- Holds the control box and battery of a lift inside a closed column, on the front of two uprights.
- Datum: midway between the lower pair of fixing threads. Seen from the rear, right and up are positive; sizes in mm.
- Uprights: M4 threads at (±183.5, 0) and (±183.5, 100).
- Control box, 450 g, on the rear side: M4 screws at (-144, 105) and (0, 105).
- Battery, 960 g, on the rear side: its strap has M4 screws at (43, 80) and (133, 80).
- The lift motor's lead passes through at (-40, 5), in a grommet for a 25 mm hole.
- Keep clear: a guide carrier in the same plane, whose legs lie outside ±167 from 120 up, and whose first crossbar starts at 194.
- The column is 417 wide inside; the frame's crossmember ends 35 below the datum.
- 60 a year; dry and out of sight.

Only 1.4 kg hangs here, so a flat sheet is enough. I use 1.9 mm 5052 aluminium, laser-cut, with no bends. Inside a dry column it needs no coating.

The outline follows the guide carrier. The lower part is 400 mm wide, to reach all four threads in the uprights. It stops 8 mm below the carrier's legs. Above that the sheet narrows to 320 mm and passes between them with 7 mm to spare on each side. Its top edge ends 14 mm under the crossbar. Corners are rounded to 6 mm.

The sheet is too thin for a good M4 thread, so four 5.4 mm holes take pressed clinch nuts for the box and the battery strap. The fixing holes are 4.5 mm, which leaves a little play to meet the threads of a welded frame. One 25 mm hole takes the grommet.

The model, in CadQuery:

```python
"""Equipment tray.

The origin is on its rear face, in the middle of its lower edge, 20 below the brief's datum. X is rearward, Y to the right as seen from the rear, and Z up.
"""

import cadquery as cq

SIDES = {"left": -1, "right": 1}
PLATE = 1.9
CLINCH_HOLE = 5.4
SPINE = 50
COLUMN_HALF = 210
SKIN = 1.52
UPRIGHT_Y = COLUMN_HALF - SKIN - SPINE / 2
GUIDE_Z = 315
TRAY_HALF, TRAY_Z, TRAY_NOTCH = 200, (175, 375), (160, GUIDE_Z - 8)
TRAY_SCREW_Z, TRAY_HOLE, TRAY_HOLE_D = (195, 295), (-40, 200), 25
LIFT_BOX_AT = (-72, 300)
LIFT_BATTERY_AT = (88, 275)
LIFT_BOX_SCREWS = [(-72, 0), (72, 0)]
STRAP_SCREW = 45
CLEAR = {3: 3.4, 4: 4.5, 5: 5.5, 6: 6.6, 8: 9}  # ISO 273 medium


def shifted(points, du, dv):
    return [(u + du, v + dv) for u, v in points]


TRAY_SCREWS = [(side * UPRIGHT_Y, z) for side in SIDES.values() for z in TRAY_SCREW_Z]
LIFT_STRAP_SCREWS = shifted([(-STRAP_SCREW, 0), (STRAP_SCREW, 0)], *LIFT_BATTERY_AT)
TRAY_NUTS = LIFT_STRAP_SCREWS + shifted(LIFT_BOX_SCREWS, *LIFT_BOX_AT)

neck, step, top = TRAY_NOTCH[0], TRAY_NOTCH[1] - TRAY_Z[0], TRAY_Z[1] - TRAY_Z[0]
half = [(TRAY_HALF, 0), (TRAY_HALF, step), (neck, step), (neck, top)]
tray = (
    cq.Workplane("YZ")
    .polyline(half + [(-y, z) for y, z in reversed(half)])
    .close()
    .extrude(-PLATE)
    .edges("|X")
    .fillet(6)
)
for d, at in ((CLEAR[4], TRAY_SCREWS), (TRAY_HOLE_D, [TRAY_HOLE]), (CLINCH_HOLE, TRAY_NUTS)):
    tray = tray.cut(
        cq.Workplane("YZ").pushPoints(shifted(at, 0, -TRAY_Z[0])).circle(d / 2).extrude(-PLATE)
    )

result = tray
```
